A NEMA 23 stepper with a 57 mm square flange, a 38.1 mm pilot 1.6 mm high and M4 screws on a 47.14 mm square has to be fixed to the housing of a linear slide, in line with its screw. On that common axis the housing has a 30 mm bore and four M4 threads, 8.5 mm deep, on a 40 mm circle at 45 degrees, and a 25 mm coupling must pass through the part. The motor's torque is 1.2 N m, the motor comes off between hires, and 1,000 parts are made a year.

The part turns one screw pattern into another and keeps two bores in line. It is milled from 6061-T6 plate and anodised, with the pilot masked so that it keeps its size.

A spigot of 29.96 mm, 2 mm long, centres it in the housing. On the other face a 38.12 mm recess, 3 mm deep, takes the motor's pilot. The 26.35 mm bore clears the coupling by about 0.7 mm all round.

The housing screws lie partly under the pilot, so their heads must sink below its recess: 3 mm of recess, 4 mm of head and 3 mm of metal under the head make the 10 mm thickness. That also gives the motor screws 8 mm of thread. The torque puts only 1.2/(4 x 0.02) = 15 N sideways on each housing screw. The outline, 57.7 mm square, just covers the motor's flange.

The model, in CadQuery:

```python
"""Motor adapter. NEMA 23 motor face. Its face at y = 0 lies on the housing, and its spigot enters the housing's bore.

The common axis runs along y at x = 0, z = 23: heights count from the base of the slide's rail.
"""

import cadquery as cq

AXIS_Z = 23
EDGE = 0.5
LEAD_IN = 0.3
PITCH = {2.5: 0.45, 3: 0.5, 4: 0.7, 5: 0.8, 10: 1}
CLEARANCE = {2.5: 2.9, 3: 3.4, 4: 4.5}
MOTOR_BORE = 30
MOTOR_CIRCLE = 40
SPIGOT_L = 2
SPIGOT_PLAY = 0.04
ADAPTER_W, ADAPTER_T, ADAPTER_R = 57.7, 10, 4
PILOT_D, PILOT_DEPTH, ADAPTER_BORE = 38.12, 3, 26.35  # the pilot is 38.1 +0.03/0, masked for anodising
MOTOR_HOLES, MOTOR_TAP = 47.14, 8  # M4
ADAPTER_SEAT_D, ADAPTER_SEAT_DEPTH = 8, 7
AXIS = (0, 0, AXIS_Z)

# plate and spigot
adapter = (
    cq.Workplane("XZ", origin=AXIS)
    .rect(ADAPTER_W, ADAPTER_W)
    .extrude(ADAPTER_T)
    .edges("|Y")
    .fillet(ADAPTER_R)
    .faces("|Y")
    .edges()
    .chamfer(EDGE)
    .faces(">Y")
    .workplane(origin=AXIS)
    .circle((MOTOR_BORE - SPIGOT_PLAY) / 2)
    .extrude(SPIGOT_L)
    .faces(">Y")
    .edges()
    .chamfer(LEAD_IN)
)

# bore and the motor's pilot
adapter = (
    adapter.faces("<Y")
    .workplane(origin=AXIS)
    .cboreHole(ADAPTER_BORE, PILOT_D, PILOT_DEPTH)
    .faces("<Y")
    .edges(cq.selectors.RadiusNthSelector(-1))
    .chamfer(LEAD_IN)
)

# seated screws to the housing, and tapped holes for the motor
adapter = (
    adapter.faces("<Y")
    .workplane(origin=AXIS)
    .polarArray(MOTOR_CIRCLE / 2, 45, 360, 4)
    .cskHole(ADAPTER_SEAT_D, ADAPTER_SEAT_D + 2 * LEAD_IN, 90, depth=ADAPTER_SEAT_DEPTH)
    .polarArray(MOTOR_CIRCLE / 2, 45, 360, 4)
    .hole(CLEARANCE[4])
    .rarray(MOTOR_HOLES, MOTOR_HOLES, 2, 2)
    .cskHole(4, 4 + 2 * LEAD_IN, 90, depth=MOTOR_TAP)
    .rarray(MOTOR_HOLES, MOTOR_HOLES, 2, 2)
    .hole(4 - PITCH[4])
)

result = adapter
```
